- Needed: two a year, one in each animatronic head.
- Function: the hub of the jaw. It joins the jaw's two walls and carries the bushes on which the jaw swings.
- Walls: 1.9 mm sheet, inner faces 74.2 mm apart. Each has a 14 mm hole with flats 12 mm apart, and four 3.4 mm holes on a 16 mm square.
- Bushes: two flanged dry bushes, 10 mm outside and 8 mm inside, pressed in from outside. Their flanges rest on the walls and their bodies reach 8.5 mm inward from there.
- Axle: 8 mm, fixed, passing right through.
- Load: 230 N on each bush in opposite directions, and 50 N along the axle.

The bushes stand about 70 mm apart, and the axle binds if they are out of line. Bushes set in two separate bent walls would depend on every fold. I therefore turn one spool from 6061 with a single 10 mm bore reamed right through, so both bushes share one axis.

Each end has a 29 mm flange, 7 mm thick, with four M3 threads that pull the wall flat against it. A 1.8 mm spigot with two milled flats fits the wall's hole. It centres the wall within 0.08 mm, but sets its angle only roughly: with 0.15 mm of play the flats allow 1.2° either way, and the screws in their 3.4 mm holes stop the wall at 1.0°. The jaw's bulkhead, screwed to both walls 140 mm ahead of the axle, sets the angle, so tighten the spool's screws after it is in place. The spigot stops 0.1 mm short of the wall's outer face, and the bush flange rests on the sheet.

Between the flanges the spool narrows to 16 mm. That leaves 3 mm of wall round the bore and saves weight on the moving jaw.

The part in CadQuery (millimetres):

```python
"""Jaw barrel. A spool between the jaw's walls; its one reamed bore holds both bushes in line."""

import cadquery as cq

SHEET = 1.9
LEAD_IN, SMALL_EDGE = 0.4, 0.3
PILOT_PLAY = 0.15  # off the spigot, which goes into the wall's hole
JAW_HALF = 39
SMALL_SQUARE = 16
SMALL_FLANGE = 29
HOLDER_FLANGE = 7
SPIGOT = 1.8
BARREL_WAIST = 16
BUSH_D = 10
JAW_IN = JAW_HALF - SHEET


def spigot(bore):
    """Diameter and width across flats of the spigot round that bore."""
    return bore + 4, bore + 2


def stub(d, flats, length):
    """A chamfered pilot that stands on z = 0."""
    # A round with two flats: it centres the spool in the wall and roughly sets the angle.
    section = cq.Workplane("XY").rect(d + 1, flats - PILOT_PLAY).extrude(length)
    return (
        cq.Workplane("XY")
        .circle((d - PILOT_PLAY) / 2)
        .extrude(length)
        .faces(">Z")
        .edges()
        .chamfer(SMALL_EDGE)
        .intersect(section)
    )


end = (
    cq.Workplane("XY", origin=(0, 0, JAW_IN - HOLDER_FLANGE))
    .circle(SMALL_FLANGE / 2)
    .extrude(HOLDER_FLANGE)
    .faces(">Z")
    .edges()
    .chamfer(LEAD_IN)
    .faces(">Z")
    .workplane()
    .rarray(SMALL_SQUARE, SMALL_SQUARE, 2, 2)
    .hole(3)
    .union(stub(*spigot(BUSH_D), SPIGOT).translate((0, 0, JAW_IN)))
)

result = (
    cq.Workplane("XY")
    .circle(BARREL_WAIST / 2)
    .extrude(JAW_IN, both=True)
    .union(end)
    .union(end.mirror("XY"))
    .cut(cq.Workplane("XY").circle(BUSH_D / 2).extrude(JAW_HALF, both=True))
    .faces(">Z or <Z")
    .edges(cq.selectors.RadiusNthSelector(0))
    .chamfer(SMALL_EDGE)
)
```
